- Houses two flat motor leads that wind and unwind like a clock spring round a robot's tilt axis.
- Datum: the tilt axis on the fork's outer face; x to the back, y down.
- Leads: each 7.8 × 1.3 mm, lying on each other, 360 mm in the coil. They arrive from behind along y = 32.5.
- Drum: Ø27, on the axis, turns ±135°.
- Below: four screw heads, Ø7, stand 3 mm above the face on a Ø54 circle at 45°.
- Threads for this piece: M3 at (39.5, ±10). A flat 2 mm lid goes on top.
- Room at the lid's height: 40 mm from the axis to top and bottom; 37 mm to the front, where a screw boss of the outer cover stands; 60 mm to the back. It is 21.8 mm high with lid and screw heads.
- The leads must slide without chafing or electrical contact.
- 400 a year.

The coil needs a smooth, insulating room with an odd outline, so I print it in PA12 powder and tumble it smooth.

The room is Ø68 and 9 mm deep, which leaves the 7.8 mm leads 1.2 mm of play. Its wall is 1.5 mm. The floor is 4.5 mm thick, because four pockets, Ø8.5 and 3.4 mm deep, must swallow the screw heads below without breaking through to the leads. The floor's 28.5 mm hole clears the turning drum by 0.75 mm all round.

The leads come in along a lane 3.2 mm wide, tangential to the room, so their 2.6 mm stack isn't bent at the entry. The corner where lane and room meet is rounded by 0.6 mm, and the outer wall stops beside the lane.

Towards the back the body widens into a lug with two 3.4 mm holes. At 13.5 mm, plus lid and heads, it stays below 21.8 mm.

The model, in build123d:

```python
"""Lead cup."""

from build123d import *

CLEARANCE = {3: 3.4, 4: 4.5, 5: 5.5, 6: 6.6, 8: 9, 10: 11, 16: 18}
HEAD = {3: (5.5, 2.5), 4: (7, 3), 5: (8.5, 4), 6: (10, 5), 8: (13, 6), 10: (16, 8), 12: (18, 10), 16: (24, 14)}  # ISO 4762: head, key


def outline(points, radius, z=0):
    """An anticlockwise outline with rounded corners (one radius, or one for each), as a face at height z."""
    face = Face(Wire.make_polygon([(x, y, z) for x, y in points]))
    if isinstance(radius, tuple):
        for point, r in zip(points, radius):
            face = face.fillet_2d(r, [face.vertices().sort_by_distance((*point, z))[0]]) if r else face
        return face
    return face.fillet_2d(radius, face.vertices()) if radius else face


XY = Plane.XY
JOURNAL_BOLTS = (54, 4, 4)
DRUM_D, CUP_D, CUP_WALL, CUP_FLOOR, CUP_H, CUP_SCREWS = 27, 68, 1.5, 4.5, 13.5, [(39.5, -10), (39.5, 10)]
LEAD_SLOT = 3.2
CUP_R, CUP_LANE, CUP_LIP = CUP_D / 2 + CUP_WALL, (CUP_D - LEAD_SLOT) / 2 + 0.1, 11  # the wall outside the leads' lane ends at the lip, at its full thickness
CUP_OUTLINE = [(-CUP_R, -CUP_R), (20, -CUP_R), (45, -12), (45, 12), (20, CUP_R), (-CUP_R, CUP_R)], (CUP_R - 0.5, 20, 6, 6, 20, CUP_R - 0.5)

with BuildPart() as cup:
    extrude(outline(*CUP_OUTLINE), amount=CUP_H)
    with BuildSketch(XY.offset(CUP_FLOOR)) as room:
        Circle(CUP_D / 2)
        with Locations((CUP_R / 2, CUP_LANE)):  # the leads' way out
            SlotCenterToCenter(CUP_R, LEAD_SLOT)
        fillet(room.vertices().sort_by_distance((CUP_R / 2, CUP_LANE, 0))[0], 0.6)
        with Locations((CUP_LIP, CUP_LANE)):
            Rectangle(CUP_R, 2 * LEAD_SLOT, align=(Align.MIN, Align.MIN))
    extrude(amount=CUP_H, mode=Mode.SUBTRACT)
    with BuildSketch():  # over the heads of the four screws below
        with PolarLocations(JOURNAL_BOLTS[0] / 2, JOURNAL_BOLTS[1], 45):
            Circle(HEAD[JOURNAL_BOLTS[2]][0] / 2 + 0.75)
    extrude(amount=3.4, mode=Mode.SUBTRACT)
    Hole(DRUM_D / 2 + 0.75)
    with Locations(CUP_SCREWS):
        Hole(CLEARANCE[3] / 2)

result = cup.part
```
